In a friction joint, a screw draws a plastic hub against a rubber ring on a plastic stud. As the hub is turned by hand it must not turn the screw with it. This piece goes between screw head and hub. Radii are from the joint's axis.

- Screw: 4.2 mm thread, head 8 mm across.
- Hub face: open inside a radius of 5.55 mm, and inside 7.55 mm over two arcs of 150°.
- Stud: a horn passes the hub face on one side. It begins at a radius of 4.7 mm with square corners, is 5.6 mm wide and stands 1.8 mm above the hub face. Leads run through it in a slot that is open toward the screw, and nothing may cut them.
- Room round the piece: 9.2 mm radius.
- Clamping force about 120 N for years; the hub turns under it.
- Damp outdoor air.
- Six per product, 600,000 a year.

The horn is the only thing near the screw that stays still with it, so the washer is keyed there. A notch 5.9 mm wide, starting at 4.4 mm radius, fits over the horn with 0.15 mm at each side. The hub can then turn against the washer without moving the screw.

An outside diameter of 18 mm gives a bearing ring 1.45 mm wide beyond the hub's arcs, and stays 0.2 mm inside the room. The 4.3 mm hole leaves 2.25 mm of metal up to the notch, and the 8 mm screw head rests wholly on it.

Stainless steel 304, 1.5 mm thick, does not creep under the lasting clamp force and stands the damp. At 600,000 a year it is stamped from strip: one station pierces hole and notch, the next blanks the outline. The notch has 0.5 mm corners for the punch, and tumbling takes off burrs that could cut the leads. Corners of 0.75 mm would just touch the square corners of the horn, with no play, and the washer could jam on it; 0.5 mm leaves 0.1 mm there.

The part in CadQuery (millimetres):

```python
"""Washer. Its notch sits on the stud's horn."""

import cadquery as cq

WASHER_R, WASHER_T, WASHER_HOLE, NOTCH_X, NOTCH_W, NOTCH_CORNER = 9, 1.5, 4.3, 4.4, 5.9, 0.5

notch = (
    cq.Workplane("XY", origin=(NOTCH_X, 0, 0))
    .box(WASHER_R, NOTCH_W, WASHER_T, centered=(False, True, False))
    .edges("|Z")
    .fillet(NOTCH_CORNER)
)

washer = (
    cq.Workplane("XY")
    .circle(WASHER_R)
    .circle(WASHER_HOLE / 2)
    .extrude(WASHER_T)
    .cut(notch)
)

result = washer
```
